Patients take meals and medicine from trays that surround the column of a delivery robot, and this is the right-hand half of such a tray's upper skin, to be fitted from the side with the column in place; 20 are needed a year. With x to the right and y rearward from the centre of the posts inside, the column spans 133 mm to the right and from 23 mm in front to 55 mm behind, with 10 mm corners and a 1 mm foam strip round it. Up to 10 kg lies on the whole tray, whose floor rests 23 mm below the rim on a 3 mm edge at x = 99 to 102 and on 12 mm bars across at y = -155, 75 and 155, a flat plate closes it 43 mm below the rim, it should stay within the base's 262 mm to the side and 280 mm fore and aft, and it is wiped daily.

A large, smooth, washable skin at 20 a year suits vacuum forming: one simple form, no injection mould. It is 3 mm ABS, which also bonds to the closing plate. Those 3 mm are what must be left after forming: the whole tray's surface is about 1.5 times its outline, so 3 mm sheet would thin to about 2 mm on average. Start from 4.5 mm sheet, over a form that shapes the underside, so that the wells meet their supports whatever the thickness, and measure the wells' floors on the first one.

- **Size:** 197 mm to the side and 275 mm each way, inside the base, so a passing trolley meets the base first.
- **Wells:** one in front and one behind, 20 mm deep, so that with the skin's 3 mm their undersides rest on the supports. Most of the load goes straight into those; outboard of the 3 mm edge the skin spans about 60 mm on its own. Each well steps down over a ledge at 7 mm.
- **Draft:** 3° on the outer wall and 30° on the wells, so that the skin leaves the form. Rims are rounded for wiping.
- **Column:** a routed notch stands 0.7 mm off it and squeezes the 1 mm foam.
- **Split:** the half ends 0.5 mm short of the centre plane, so two halves close without touching. That seam stays open, so the tray does not hold liquid.

The part in FreeCAD (millimetres):

```python
"""Right tray."""

import math
import FreeCAD as App
import Part
from FreeCAD import Vector

SPINE_D = 40
WALL, SEAM, BOND = 3, 1, 0.1  # formed and bent ABS, and the cement between two edges
TRAY_X, TRAY_Y, TRAY_H, TRAY_CORNER, TRAY_EDGE, TRAY_DRAFT = 197, 275, 47, 30, 6, 3
TRAY_BOTTOM = 4
TRAY_SKIRT = TRAY_H - TRAY_BOTTOM
RIM_W, LEDGE_W, LEDGE, WELL, WELL_CORNER, WELL_DRAFT, RIDGE = 14, 15, 7, 20, 26, 30, (-50, -20)
LUG_X, LUG_L, LUG_W, LUG_DROP = 181, 24, 14, 1  # on the side ledge, at the middle of the well
COLUMN_X = 133
COLUMN_CORNER = 10
COLUMN_FRONT, COLUMN_REAR = -SPINE_D / 2 - WALL, 55
SEAL_GAP = 0.7


def tan(degrees):
    return math.tan(math.radians(degrees))


def level_edges(shape, z, half_x=300, y0=-300, y1=300):
    """The edges that lie at height z within a rectangle."""
    return [
        e for e in shape.Edges
        if all(
            abs(v.Z - z) < 0.01 and abs(v.X) < half_x + 0.01 and y0 - 0.01 < v.Y < y1 + 0.01
            for v in e.Vertexes
        )
    ]


def rounded_rectangle(x0, x1, y0, y1, radius, z):
    centres = (
        (x1 - radius, y1 - radius),
        (x0 + radius, y1 - radius),
        (x0 + radius, y0 + radius),
        (x1 - radius, y0 + radius),
    )
    arcs = [
        Part.makeCircle(radius, Vector(x, y, z), Vector(0, 0, 1), 90 * i, 90 * i + 90)
        for i, (x, y) in enumerate(centres)
    ]
    edges = []
    for arc, following in zip(arcs, arcs[1:] + arcs[:1]):
        edges += [arc, Part.makeLine(arc.Vertexes[-1].Point, following.Vertexes[0].Point)]
    return Part.Wire(edges)


def tapered(x0, x1, y0, y1, radius, top, depth, angle):
    """A rounded block that narrows downward by the angle."""
    step = depth * tan(angle)
    return Part.makeLoft([
        rounded_rectangle(x0, x1, y0, y1, radius, top),
        rounded_rectangle(x0 + step, x1 - step, y0 + step, y1 - step, radius - step, top - depth),
    ], True, True)


def drafted(half_x, front, rear, low, height, angle, corner):
    """A block that narrows upward, its front and rear corners rounded."""
    step = height * tan(angle)
    # the wedge narrows along its y, which is then turned up to z
    block = Part.makeWedge(
        -half_x, low, -rear, -rear + step, -half_x + step,
        half_x, low + height, -front, -front - step, half_x - step,
    )
    block.rotate(Vector(0, 0, 0), Vector(1, 0, 0), 90)
    uprights = [e for e in block.Edges if abs(e.Vertexes[0].Z - e.Vertexes[-1].Z) > height / 2]
    return block.makeFillet(corner, uprights)


WELLS = ((RIM_W - TRAY_Y, RIDGE[0]), (RIDGE[1], TRAY_Y - RIM_W))


def tray_body(inset, below=0):
    """A whole tray with its stepped wells, or the room that lies inset under its skin."""
    spread = below * tan(TRAY_DRAFT) - inset
    grow = inset * tan((90 - WELL_DRAFT) / 2)
    body = drafted(
        TRAY_X + spread, -TRAY_Y - spread, TRAY_Y + spread,
        -TRAY_SKIRT - below, TRAY_SKIRT + below - inset, TRAY_DRAFT, TRAY_CORNER - inset,
    )
    body = body.makeFillet(TRAY_EDGE - inset, level_edges(body, -inset))
    for y0, y1 in WELLS:
        for top, depth, step in ((0, LEDGE, -grow), (-LEDGE, WELL - LEDGE, LEDGE_W - grow)):
            half_x = TRAY_X - RIM_W - step
            front, rear = y0 + step, y1 - step
            body = body.cut(tapered(
                -half_x, half_x, front, rear, WELL_CORNER - step / 2, top - inset, depth, WELL_DRAFT
            ))
            lip = level_edges(body, top - inset, half_x, front, rear)
            body = body.makeFillet(4 - inset, lip)
            floor = level_edges(body, top - depth - inset, half_x, front, rear)
            body = body.makeFillet(2 + inset, floor)

        middle = (y0 + y1) / 2
        half_w, half_l = LUG_W / 2 - grow, LUG_L / 2 - grow
        lug = tapered(
            LUG_X - half_w, LUG_X + half_w, middle - half_l, middle + half_l,
            5 - grow, -LUG_DROP - inset, LEDGE - LUG_DROP, -WELL_DRAFT,
        )
        lug = lug.makeFillet(4 - inset, level_edges(lug, -LUG_DROP - inset))
        body = body.fuse(lug).removeSplitter()
    return body


def column_notch():
    half_x = COLUMN_X + SEAL_GAP
    outline = rounded_rectangle(
        -half_x, half_x, COLUMN_FRONT - SEAL_GAP, COLUMN_REAR + SEAL_GAP, COLUMN_CORNER + SEAL_GAP, 0
    )
    return Part.Face(outline).extrude(Vector(0, 0, -TRAY_H))


def make_right_tray():
    half = tray_body(0).cut(tray_body(WALL, 5))
    low = BOND - TRAY_SKIRT
    half = half.common(Part.makeBox(300 - SEAM / 2, 600, 5 - low, Vector(SEAM / 2, -300, low)))
    return half.cut(column_notch()).removeSplitter()


result = make_right_tray()
Part.show(result)
```
